We need 800 brackets a year to hang a 290 g NEMA 17 motor under the steel deck of a bench syringe pump, inside its dry case, and to let the belt above be tensioned. With x measured from the motor's mounting face towards its pulley, y from the shaft and z down from the deck's underside, the shaft lies at z = 33.2 mm and must shift 2 mm up or down; the motor has a 22 mm pilot and four M3 holes on a 31 mm square, and the tensioned belt pulls up with at most 50 N at x = 19 mm. Four M4 screws come up through the deck at x = 11 and 35, y = ±22 mm, a 29 × 26 mm belt hatch centred at x = 22.5 mm must stay open, 10 mm springs hang at x = 7, y = ±36.5 mm, and the case wall stands at x = 51 mm.

An upright face for the motor and a flat top under the deck make an angle, so one bend in 2 mm steel sheet is enough. The part is laser-cut, folded with an inside radius of one thickness, and zinc-plated.

The top leg is 42 mm long and is clamped by the four M4 screws that already pass through the deck. It repeats the 29 × 26 mm hatch, so belt and pulley can still come out from below. A width of 56 mm gives the screw heads full support and stays 3.5 mm clear of each hanging spring.

In the 57 mm face, the pilot opening and all four screw holes are upright slots with 4 mm between end centres. The motor slides 2 mm either way in them to tension the belt. The pilot slot leaves 33.5 mm of width, where the belt's pull gives 50 × 19 / (33.5 × 2² / 6) = 43 MPa, low for mild steel.

The part in CadQuery (millimetres):

```python
"""Motor bracket. Its top lies under the deck, and the motor stands against its face at x = 0.

Here z points up from the deck's underside, so the shaft lies at z = -33.2.
DECK_Z, AXIS_Z, MOTOR_Z, SEAT_X and MOTOR_X are places in the whole pump, with its own origin.
"""

import cadquery as cq

CLEAR = {3: 3.4, 4: 4.5}
DECK_Z = 90
SHEET = 1.5
AXIS_Z = 101
SEAT_X = 62
SEAT_SCREWS = [(x, y) for x in (19, 43) for y in (-22, 22)]
HATCH, HATCH_X = (29, 26, 2), 30.5  # pulley and belt come off through the hatch in the deck
BELT_CENTRES = 45.7
MOTOR_X = 70
MOTOR_Z = AXIS_Z - BELT_CENTRES
MOTOR_HOLES, MOTOR_PILOT, TENSION = 31, 22, 4  # NEMA 17
BRACKET_T, BRACKET_W, BRACKET_L, BRACKET_H = 2, 56, 42, 57

t, shaft = BRACKET_T, MOTOR_Z - DECK_Z + SHEET
bracket = (
    cq.Workplane("XZ")
    .polyline([(0, 0), (0, -BRACKET_H), (t, -BRACKET_H), (t, -t), (BRACKET_L, -t), (BRACKET_L, 0)])
    .close()
    .extrude(BRACKET_W / 2, both=True)
    .edges("|Y and <X and >Z")
    .fillet(2 * t)
    .edges(cq.selectors.NearestToPointSelector((t, 0, -t)))
    .fillet(t)
)

hatch = cq.Sketch().rect(HATCH[0], HATCH[1]).vertices().fillet(HATCH[2])
bracket = (
    bracket.copyWorkplane(cq.Workplane("XY", origin=(SEAT_X - MOTOR_X, 0, 0)))
    .pushPoints(SEAT_SCREWS)
    .circle(CLEAR[4] / 2)
    .cutBlind(-t)
    .pushPoints([(HATCH_X, 0)])
    .placeSketch(hatch)
    .cutBlind(-t)
)

# NEMA 17 face, slotted to tension the belt
bracket = (
    bracket.copyWorkplane(cq.Workplane("YZ", origin=(0, 0, shaft)))
    .pushPoints([(0, 0)])
    .slot2D(TENSION + MOTOR_PILOT + 0.5, MOTOR_PILOT + 0.5, 90)
    .cutBlind(t)
    .rarray(MOTOR_HOLES, MOTOR_HOLES, 2, 2)
    .slot2D(TENSION + CLEAR[3], CLEAR[3], 90)
    .cutBlind(t)
)

result = bracket
```
